Crews fill a 16 L pesticide tank many times a day and close it with this cap, wearing wet gloves. The tank's neck has an external M100 x 3 thread that runs down 18 mm from its mouth, and the mouth's sealing land lies between 90 and 97.6 mm in diameter. A flat rubber ring, 86 mm inside, 101.6 mm outside and 2 mm thick, is squeezed to 1.6 mm on that land and must stay in the cap when it is off. The pumps draw about 3 L/min, so the cap also carries a push-in vent valve on its centre, for a hole of 8 mm in a 3 mm wall. No liquid may escape in flight. 1,000 a year.

Polypropylene resists the usual crop chemicals and moulds cheaply. An unscrewing core would be costly at 1,000 a year, so the cap is moulded with a plain bore and its thread is cut on a lathe. The thread is 11.6 mm long, nearly four turns. Behind it a groove of 102 mm diameter gives the tool its run-out and holds the ring, which springs in past the thread. The outside is about 108 mm with nine shallow hollows for gloved fingers; at its thinnest, between hollow and groove, the wall is about 2 mm. The roof is 3 mm thick at the centre, as the vent valve needs. Three recesses, 1 mm deep, lie round it.

The model, in CadQuery:

```python
"""Filler cap, as screwed home; z runs up from the neck's foot on the tank, and the neck's mouth is at z = 22."""

import cadquery as cq

FILLER_THREAD = 100
FILLER_PITCH = 3
NECK_HEIGHT = 22
FILLER_CAP_D = 109
VENT_D = 8


def turn(profile):
    """Revolves a profile of (radius, place along the axis)."""
    return cq.Workplane("XZ").polyline(profile).close().revolve(360, (0, 0, 0), (0, 1, 0))


NECK_THREAD_Z = 7
FILLER_SEAL_SQUEEZED = 1.6
CAP_ROOF = NECK_HEIGHT + FILLER_SEAL_SQUEEZED
CAP_RELIEF = 5
RELIEF_LAND = 0.5
SEAL_GROOVE_R = FILLER_THREAD / 2 + 1
CAP_TOP, CAP_CROWN_Z, SEAL_BORE = CAP_ROOF + 3.5, CAP_ROOF + RELIEF_LAND, FILLER_THREAD - 14


def thread_bore(size, pitch):
    """The radius that a cap is moulded and bored to before its thread is cut."""
    return size / 2 - 0.54 * pitch


def filler_cap_moulding():
    r, bore, top = FILLER_CAP_D / 2, thread_bore(FILLER_THREAD, FILLER_PITCH), CAP_TOP
    body = turn([(0, NECK_THREAD_Z), (r - 0.3, NECK_THREAD_Z), (r - 0.7, top - 1.5), (r - 2.2, top), (0, top)])

    scallop = cq.Solid.makeCone(19.6, 20.2, top - NECK_THREAD_Z)
    scallops = (
        cq.Workplane("XY", origin=(0, 0, NECK_THREAD_Z))
        .polarArray(r + 18.7, 0, 360, 9)
        .eachpoint(lambda loc: scallop.moved(loc), useLocalCoordinates=True)
    )

    recess = cq.Workplane("XY", origin=(0, 0, top)).circle(r - 6).circle(15).extrude(-1)
    spoke = cq.Workplane("XY", origin=(0, 0, top - 1)).box(r, 14, 1, centered=(False, True, False))
    for angle in (90, 210, 330):
        recess = recess.cut(spoke.rotate((0, 0, 0), (0, 0, 1), angle))

    hollow = turn([(0, NECK_THREAD_Z), (bore - 0.02, NECK_THREAD_Z), (bore - 0.2, CAP_ROOF - 0.2), (SEAL_BORE / 2 + 3, CAP_ROOF - 0.2), (SEAL_BORE / 2 + 2, CAP_CROWN_Z),
                   (VENT_D / 2, CAP_CROWN_Z), (VENT_D / 2, top), (0, top)])
    return body.cut(scallops).cut(recess).cut(hollow)


def cap_thread(size, mouth, roof, relief, groove):
    return turn([(0, mouth), (size / 2, mouth), (size / 2, roof - relief), (groove, roof - relief), (groove, roof), (0, roof)])


result = filler_cap_moulding().cut(cap_thread(FILLER_THREAD, NECK_THREAD_Z, CAP_ROOF, CAP_RELIEF, SEAL_GROOVE_R))
```
